Four identical links, 800,000 a year, join the cranks of a walking toy to its legs. A 4.2 mm acetal crank pin circles at a radius of 3 mm; the hip lies 25 mm away at the crankshaft's height, and the leg's 5.5 mm hole stands 12 mm above or below the hip and must swing evenly about plumb. Measured outward from the toy's middle plane, two links share the crank pin, one with its inner face at 13.4 mm and one at 15.4 mm, each with 2 mm of room. The leg's bore begins at 24.4 mm and ends at 29.4 mm in front and 32.1 mm at the rear, behind a 6.5 mm high slot in the body's wall. A leg twisted by a child puts up to 36 N along the link, at the end of its swing.

For an even swing the length must be √(25² + 12² − 3²) = 27.57 mm; I make it 27.55. The leg then swings 16° each way.

One moulding does the whole job: a flat bar with an eye for the crank pin, and a pin that reaches through the body's slot into the leg. PA6 is tough and runs well on the acetal crank.

The plate is 1.8 mm thick, so two fit side by side. The eye is 7.6 mm across with a 4.4 mm bore, and at 36 N its sides see 36/5.8 mm² = 6 MPa.

The pin is the loaded part. It is 5.4 mm thick and 14.8 mm long, which fills the leg's bore in front and all but 0.1 mm of it at the rear. Bending at the leg's face is 36 × 10/13.8 mm³ = 26 MPa. A 2.2 mm core keeps its wall close to the plate's thickness, which avoids sinks. The pin tapers by 0.5° a side and has a chamfered tip to find the hole.

The part in CadQuery (millimetres):

```python
"""Link. The origin is the middle of the crank pin's eye on the link's inner face, 13.4 or 15.4 mm from the toy's middle plane; z points outward."""

import math
import cadquery as cq

LINK_L = 27.55
RUN = 0.2
LEAD = 0.4
CRANK_PIN_D = 4.2
LINK_T = 1.8
LINK_W = 6
LINK_EYE = 7.6
LINK_PIN_D = 5.4
LINK_PIN_CORE = 2.2
LINK_PIN_L = 14.8


def link_plate(length, width, holes):
    """Two eyes on a bar; holes are their bores."""
    plate = (
        cq.Workplane("XY")
        .pushPoints([(length / 2, 0)])
        .slot2D(length + width, width)
        .extrude(LINK_T)
    )
    eyes = cq.Workplane("XY").pushPoints([(0, 0), (length, 0)]).circle(LINK_EYE / 2).extrude(LINK_T)
    plate = plate.union(eyes)
    for x, bore in zip((0, length), holes):
        plate = plate.cut(cq.Workplane("XY", origin=(x, 0, 0)).circle(bore / 2).extrude(LINK_T))
    return plate


def hollow_peg(d, core, start, end, lead=LEAD, draft=0.0):
    """A peg at the link's far eye whose end is chamfered; it and its core narrow by draft toward end."""
    slope = math.tan(math.radians(draft))
    length = end - start
    tip = d / 2 - (length - lead) * slope
    return (
        cq.Workplane("XZ", origin=(LINK_L, 0, 0))
        .polyline([
            (core / 2, start),
            (d / 2, start),
            (tip, end - lead),
            (tip - lead, end),
            (core / 2 - length * slope, end),
        ])
        .close()
        .revolve(360, (0, 0), (0, 1))
    )


top = LINK_T + LINK_PIN_L
link = link_plate(LINK_L, LINK_W, (CRANK_PIN_D + RUN, LINK_PIN_CORE))
link = link.union(hollow_peg(LINK_PIN_D, LINK_PIN_CORE, LINK_T, top, 2 * LEAD, 0.5))

result = link
```
